People sit and perch on this part, the top of a kitchen stool, and it turns on a swivel fixed beneath it. Datum: the centre of the underside.
- At least 270 mm across, comfortable at the edge, not cold.
- The swivel is 216 mm round and 10.4 mm high. The fixed disc below takes 2.9 mm of it, and 3 mm must stay open between disc and seat.
- A rivet head, 24 mm across, stands 1.2 mm above the swivel's flat back.
- Four 4.2 x 13 mm screws come up through the swivel's 1.2 mm plate at radius 55, at 45, 135, 225 and 315 degrees. Their tips must stay 3 mm or more below the sitting face.
- Load: 800 N up to 120 mm off centre, carried on a ring of 100 mm radius. The screws then hold 160 N between them.
- Spills, and humidity that changes with the seasons. 20,000 a year.

Screw length and recess settle the thickness. The recess is 10.4 - 2.9 - 3 = 4.5 mm deep, and 11.8 mm of each screw goes into the wood beyond it. In a 20 mm seat the tips stop 3.7 mm below the top.

I choose ash, glued up from strips into a panel, routed, sanded and lacquered against spills. The seat is 302 mm across. Its upper rim is rounded R12, the work of a stock round-over cutter, so that no hard edge presses into the thigh; the lower edge is eased by R1.

The recess is 220 mm across, 2 mm clear of the swivel all round, since a wide panel swells and shrinks across its grain. In its middle a 28 mm pocket, 8.5 mm deep from the underside, clears the rivet head by 2.8 mm. The screw pilots are 3 mm across and end 3 mm below the sitting face.

The part in FreeCAD (millimetres):

```python
"""Seat."""

import FreeCAD as App
import Part
from FreeCAD import Vector
from math import asin, cos, radians, sin, sqrt

DISC_D = 302
DISC_T = 20
RIM_R, RIM_LAND, RIM_EDGE = 12, 8.5, 1
SEAT_RECESS, RECESS_PLAY = 4.5, 2  # depth, taking the top of the swivel, and the room left around it
RIVET_ROOM_D, RIVET_ROOM_DEPTH = 28, 8.5
PLATE_PILOT_D, PLATE_PILOT_DEPTH = 3, 12.5
PLATE_D = 216
HOLE_R = 55
RECESS_D = PLATE_D + 2 * RECESS_PLAY
recess = SEAT_RECESS

r, inset = DISC_D / 2, RIM_R - sqrt(RIM_R**2 - (DISC_T - RIM_LAND) ** 2)
edge_mid = Vector(r - RIM_EDGE + RIM_EDGE * sin(radians(45)), 0, RIM_EDGE - RIM_EDGE * cos(radians(45)))
rim_angle = asin((DISC_T - RIM_LAND) / RIM_R) / 2
rim_mid = Vector(r - RIM_R + RIM_R * cos(rim_angle), 0, RIM_LAND + RIM_R * sin(rim_angle))

p0 = Vector(0, 0, 0)
p1 = Vector(r - RIM_EDGE, 0, 0)
p2 = Vector(r, 0, RIM_EDGE)
p3 = Vector(r, 0, RIM_LAND)
p4 = Vector(r - inset, 0, DISC_T)
p5 = Vector(0, 0, DISC_T)
profile = Part.Wire(
    [
        Part.LineSegment(p0, p1).toShape(),
        Part.Arc(p1, edge_mid, p2).toShape(),
        Part.LineSegment(p2, p3).toShape(),
        Part.Arc(p3, rim_mid, p4).toShape(),
        Part.LineSegment(p4, p5).toShape(),
        Part.LineSegment(p5, p0).toShape(),
    ]
)
disc = Part.Face(profile).revolve(Vector(0, 0, 0), Vector(0, 0, 1), 360)

disc = disc.cut(Part.makeCylinder(RECESS_D / 2, recess))
disc = disc.cut(Part.makeCylinder(RIVET_ROOM_D / 2, RIVET_ROOM_DEPTH))
for angle in (45, 135, 225, 315):
    pos = Vector(HOLE_R * cos(radians(angle)), HOLE_R * sin(radians(angle)), 0)
    disc = disc.cut(Part.makeCylinder(PLATE_PILOT_D / 2, recess + PLATE_PILOT_DEPTH, pos))

result = disc
Part.show(result)
```
